One side of a pallet truck's lifting frame is a wall that joins the fork to the battery box and shows on the outside. Taking the box's front and the fork's underside as datum, the heel is 425 mm back, the fork is 55 mm deep and starts 217 mm back, the box is 255 mm long with its lid at 775 mm, a step cover behind it lies at 546 mm, and a 35 mm crank shaft sits 118 mm back and 85 mm up in a bracket just inside, to be bored and fitted from outside. The fork's push rod loads this side with 30 kN lengthwise, about 250 mm below the middle of the wall behind the box; a 310 × 185 mm plate with M4 screws at 280 × 155 mm is centred 209 mm back and 392 mm up, and the lowered fork's underside is 30 mm above the floor.

A single flat plate can be fork root, box side and outer skin at once, so I cut it by laser from 6 mm S235 and weld the cross walls, floor and fork to it. Its profile follows the two covers: 775 mm high at the battery, 546 mm at the step.

Behind the box the plate alone would see 30 000/(6 × 546) = 9 MPa of tension, plus 25 MPa of bending from the 250 mm offset. That is far below 235 MPa.

A 37 mm hole at the crank shaft lets in the boring head and later the shaft, with 1 mm all round; the bracket inside carries the load. Four M4 threads take the identification plate. A shallow lobe in the lower edge reaches 17 mm below the fork and still clears the floor by 13 mm.

CAD program (FreeCAD, mm):

```python
"""Left wall, sketched from the side with the forks raised.

x runs back and y up from the floor; the box's front and the fork's underside meet at (343, 150). z runs inward from the outer face.
"""

import math
import FreeCAD as App
import Part
from FreeCAD import Vector

SIDES = (-1, 1)
STROKE = 120
FORK_H = 55
FORK_TOP = 205
FORK_UNDER = FORK_TOP - FORK_H
HEEL_Y = 768
LEVER_L = 200
LEVER_PIN = (270, 175)
LEVER_ANGLE = math.degrees(math.asin(STROKE / 2 / LEVER_L))
LEVER_REACH = LEVER_L * math.cos(math.radians(LEVER_ANGLE))
CRANK = (LEVER_PIN[0] + LEVER_REACH, LEVER_PIN[1] + STROKE / 2)
CRANK_SHAFT = 35
SHAFT_WAY = CRANK_SHAFT + 2
WALL_T, BOX_FRONT, BOX_BACK, BOX_TOP, STEP_TOP = 6, 343, 598, 925, 696  # the box's front stays 25 or more behind the truck's fixed frame, the finger gap of ISO 13854
SIDE_LOBE = (470, 495, 560, 585, 133)
ID_AT = (552, 542)
ID_HOLES = (280, 155)


def grid_of(size, centre=(0, 0)):
    return [(centre[0] + a * size[0] / 2, centre[1] + b * size[1] / 2) for a in SIDES for b in SIDES]


def outline(*corners):
    """A polygon, WALL_T thick; a third number rounds that corner."""
    points = [Vector(c[0], c[1], 0) for c in corners]
    plate = Part.Face(Part.makePolygon(points + points[:1])).extrude(Vector(0, 0, WALL_T))
    for corner in corners:
        if len(corner) > 2:
            middle = Vector(corner[0], corner[1], WALL_T / 2)
            edges = [e for e in plate.Edges if e.CenterOfMass.distanceToPoint(middle) < 0.01]
            plate = plate.makeFillet(corner[2], edges)
    return plate


def holes(diameter, points):
    return [Part.makeCylinder(diameter / 2, WALL_T + 2, Vector(x, y, -1)) for x, y in points]


fixings = [(4, grid_of(ID_HOLES, ID_AT))]

y0, y1, y2, y3, lobe = SIDE_LOBE
wall = outline((BOX_FRONT, FORK_UNDER, 6), (y0, FORK_UNDER, 10), (y1, lobe, 10), (y2, lobe, 10), (y3, FORK_UNDER, 10), (HEEL_Y, FORK_UNDER), (HEEL_Y, STEP_TOP),
               (BOX_BACK, STEP_TOP), (BOX_BACK, BOX_TOP), (BOX_FRONT, BOX_TOP))
cutters = holes(SHAFT_WAY, [CRANK])
for diameter, points in fixings:
    cutters += holes(diameter, points)
wall = wall.cut(cutters)

result = wall
Part.show(result)
```
